A thumb-operated catch holds a robot's pull-out container. It slides upright behind the container's outer wall, between rails 20.4 mm apart, on a spring 5.6 mm across and 12 mm long when installed, which pushes up with 3 N. Heights are from the spring's seat. The outer wall is 2 mm thick, with an opening 16.8 mm wide from 8.7 to 31.0 mm. The robot's shell continues that wall from 36.0 mm upward, and the catch must hook inside its lower edge. Two fins inside the shell, 13.4 mm apart, reach down to 36.5 mm, and the catch must rise between them. Inward from the sliding plane, the spring's axis is at 4.5 mm and the container's body at 10. Seals and weight pull with about 10 N. Pushing the container in must latch it by itself. Yearly number: 30,000.

At rest the tooth reaches 38.8 mm, so it overlaps the shell's edge by 2.8 mm. A stroke of 3.3 mm frees it with 0.5 mm to spare. Two lips that stand out into the wall's opening stop the stroke at both ends and frame a thumb pocket 16.4 mm wide and 7.8 mm deep. Moulded ABS makes body, pocket and tooth in one piece, parted at the sliding plane. On its inner side the tooth slopes at 22 degrees, so the shell's edge pushes it down as the container goes in. That slope lies on two ribs behind a 2 mm plate, which avoids a thick lump. Ten newtons at the tooth's tip bend the plate with about 5 MPa, well within ABS. Two small fins below keep the spring in place.

The part in build123d (millimetres):

```python
"""Container latch. A thumb goes into its pocket and presses down, while the fingers hook under the lower edge of the container's outer wall and pull.

The spring's seat is at z = 26 and the sliding plane at y = 150; +y points outward."""

import math
from build123d import *

DRAFT = 1.0
DEEP_DRAFT = 0.6
WALL, THIN_WALL = 2.0, 1.8
LATCH_Z = 38.0
LATCH_LIP_Z = 57.0
TOOTH_HALF, TOOTH_Z, TOOTH_LAND, TOOTH_RAMP, TOOTH_RIB = 6.0, 64.8, 1.1, 22.0, 1.4  # the latch's tooth; its lead-in, in degrees, is on two ribs
PLANES = {"X": Plane.YZ, "Y": Plane.XZ, "Z": Plane.XY}


def face_up(shape):
    face = shape.faces()[0]
    return face if face.normal_at().Z > 0 else -face


def poly(points, radius=0):
    """A polygon; a third number at a corner is its own radius."""
    face = face_up(Face(Wire.make_polygon([p[:2] for p in points])))
    for p in points:
        if r := p[2] if len(p) > 2 else radius:
            face = face.fillet_2d(r, [face.vertices().sort_by_distance((*p[:2], 0))[0]])
    return face_up(face)


def rect(x0, x1, y0, y1, radius=0):
    return poly([(x0, y0), (x1, y0), (x1, y1), (x0, y1)], radius)


def both(outline):
    """An outline on the left and, mirrored, on the right."""
    return [outline, face_up(outline.mirror(Plane.YZ))]


def filleted(outline, height, draft, root, tip):
    """A drafted boss on z = 0, with a fillet at its root and a radius round its tip."""
    sunk = root / 50  # the fillet runs out just under the face that carries it
    solid = Solid.extrude(Pos(Z=-1) * face_up(outline), (0, 0, height + 1))
    solid = solid.draft(solid.faces().sort_by(Axis.Z)[1:-1], Plane.XY, draft)
    if tip:
        solid = solid.fillet(tip, solid.faces().sort_by(Axis.Z)[-1].edges())
    floor = Pos(-500, -500, -2 - sunk) * Solid.make_box(1000, 1000, 2)
    if root:
        whole = solid + floor
        solid = whole.fillet(root, whole.edges().filter_by_position(Axis.Z, -1.1 * sunk, 0).filter_by(lambda edge: edge.length < 999))
    return (solid - floor).solid()


def prism(outline, start, end, draft=DRAFT, along="Z", root=0, tip=0):
    """The outline at start, drawn to end along an axis and narrowing by the draft; root and tip are the radii at its ends."""
    start, end = (-start, -end) if along == "Y" else (start, end)
    rise = (0, 0, abs(end - start))
    if root or tip:
        solid = filleted(outline, rise[2], draft, root, tip)
    else:
        solid = Solid.extrude_taper(face_up(outline), rise, draft) if draft else Solid.extrude(outline, rise)
    return PLANES[along].offset(start).location * (solid if (end > start) == (solid.center().Z > 0) else solid.mirror(Plane.XY))


def pad(outlines, start, end, draft=DRAFT, along="Z", mode=Mode.ADD, at=Location(), **radii):
    """Extrudes one outline or several into the part that is being built."""
    outlines = outlines if isinstance(outlines, list) else [outlines]
    add([at * prism(outline, start, end, draft, along, **radii) for outline in outlines], mode=mode)


def pocket(outlines, start, end, draft=DRAFT, along="Z", at=Location(), **radii):
    pad(outlines, start, end, draft, along, Mode.SUBTRACT, at, **radii)


back, front = 150.0, 140.4
ramp_foot = TOOTH_Z - (back - TOOTH_LAND - front) * math.tan(math.radians(TOOTH_RAMP))
with BuildPart() as p:
    pad(rect(-TOOTH_HALF, TOOTH_HALF, 60, TOOTH_Z + 1), back, back - WALL, DEEP_DRAFT, "Y")
    pad(both(rect(TOOTH_HALF - TOOTH_RIB, TOOTH_HALF, 60, TOOTH_Z + 1)), back, front, DEEP_DRAFT, "Y")
    pad(poly([(front, 60), (back, 60), (back, TOOTH_Z), (back - TOOTH_LAND, TOOTH_Z), (front, ramp_foot)]), -TOOTH_HALF - 1, TOOTH_HALF + 1, 0, "X", Mode.INTERSECT)
    pad(rect(-10, 10, LATCH_Z - 0.08, 61), back, front, DRAFT, "Y")
    pad([rect(-7, 7, z, z + THIN_WALL) for z in (LATCH_Z, LATCH_LIP_Z - THIN_WALL)], back, back + 2.4, 0, "Y")
    pocket(rect(-8.2, 8.2, LATCH_Z + THIN_WALL, LATCH_LIP_Z - THIN_WALL, 1.2), back, front + THIN_WALL, DRAFT, "Y")
    pocket(rect(-8.2, 8.2, LATCH_LIP_Z, 59.2), front, back - WALL, DRAFT, "Y")
    pad(both(rect(3.1, 4.4, LATCH_Z - 2.4, LATCH_Z + 0.5)), back, 142, DEEP_DRAFT, "Y")

result = p.part
```
